- Seals the joint between the halves of a switch box to IP65, outdoors under a roof, -25 to +40 °C.
- Sits on a flat shoulder in the cover, about 3 mm wide, inside a skirt that measures 122.1 x 97.1 mm there. It has to stay put when the cover is off.
- The base presses on it with a tongue 1.6 mm thick, 121.6 x 96.6 mm outside. Hard stops leave 2 mm between tongue and shoulder.
- Two cover screws at x = ±52.5 mm from the centre, on the long axis, lie outside the sealed room. Each has a round stop, 11.5 mm in diameter, that passes through the gasket's plane onto a flat tower 15.7 mm wide. The tower's top has two 2.6 mm core holes, 5.2 mm from the screw toward the end wall and 4.8 mm to either side, which are open to the weather below. The cover's face above, 15.6 mm wide, has two blind ones of the same size, 5 mm toward the end wall and 5.2 mm to either side.
- The cover is opened now and then for wiring.
- 50,000 a year.

Water can get in along the rim and also along the two screws and the core holes beside them, so one gasket seals them all. A single piece has no joints to leak.

Closed-cell EPDM foam takes weather and needs little force, which matters with only two screws. At 3 mm thick it is squeezed to 2 mm, by one third.

The outline is 122 x 97 mm, just inside the skirt, and the band is 3.1 mm wide. The 1.6 mm tongue therefore presses wholly on foam. At each screw the band widens to a U, 18.1 mm across, with an 11.9 mm hole that clears the stop by 0.2 mm all round. The tower's flat top squeezes the foam round that hole. The foam covers the core holes too: between them and the sealed room it is gripped over at least 15.6 / 2 - 5.2 - 2.6 / 2 = 1.3 mm, a little less than under the tongue.

All of it is one flat shape, so it is die cut from sheet. An adhesive back holds it to the shoulder.

The model, in build123d:

```python
"""Cover gasket."""

from build123d import *

DRAFT = 0.5
CUT, OPPOSED = Mode.SUBTRACT, [Rot(Z=0), Rot(Z=180)]
LENGTH = 125
WIDTH = 100
CORNER = 3.5
SKIRT_T = 1.5
FOAM_T = 3
FOAM_W = 3.1
STOP_D = 11.5
SCREW_X = 52.5
SCREWS = [(SCREW_X, 0), (-SCREW_X, 0)]


def drafted(z0, z1, size, at=((0, 0),), taper=DRAFT, mode=Mode.ADD):
    """Extrudes a circle (d), a rounded rectangle (l, w, r) or a sketch from z0 to z1, narrowing on its way."""
    with BuildPart() as prism:
        with BuildSketch(Plane.XY.offset(z0)):
            if isinstance(size, Sketch):
                add(size)
            elif isinstance(size, tuple):
                RectangleRounded(*size)
            else:
                Circle(size / 2)
        extrude(amount=z1 - z0)
        if taper:
            draft(prism.faces().filter_by(Plane.XY, reverse=True), Plane((0, 0, z0), z_dir=(0, 0, z1 - z0)), taper)
    with Locations(*at):
        add(prism.part, mode=mode)


def bore(z0, z1, size, at=((0, 0),)):
    """Cuts a hole or window with no draft."""
    drafted(z0, z1, size, at, 0, CUT)


def rim(inset):
    """The box's outline, set in from the cover's skirt."""
    return LENGTH - 2 * inset, WIDTH - 2 * inset, max(CORNER - inset, 2)


def towers(z0, z1, width, inset, taper=DRAFT):
    """A U round each cover screw, which runs out to the end wall."""
    with BuildSketch() as plan:
        with Locations((SCREW_X + 10, 0)):
            SlotCenterToCenter(20, width)
        Rectangle(LENGTH - 2 * inset, WIDTH, mode=Mode.INTERSECT)
    drafted(z0, z1, plan.sketch, OPPOSED, taper)


with BuildPart() as gasket:
    drafted(0, FOAM_T, rim(SKIRT_T), taper=0)
    bore(0, FOAM_T, rim(SKIRT_T + FOAM_W))
    towers(0, FOAM_T, STOP_D + 0.4 + 2 * FOAM_W, 2, taper=0)
    bore(0, FOAM_T, STOP_D + 0.4, SCREWS)

result = gasket.part
```
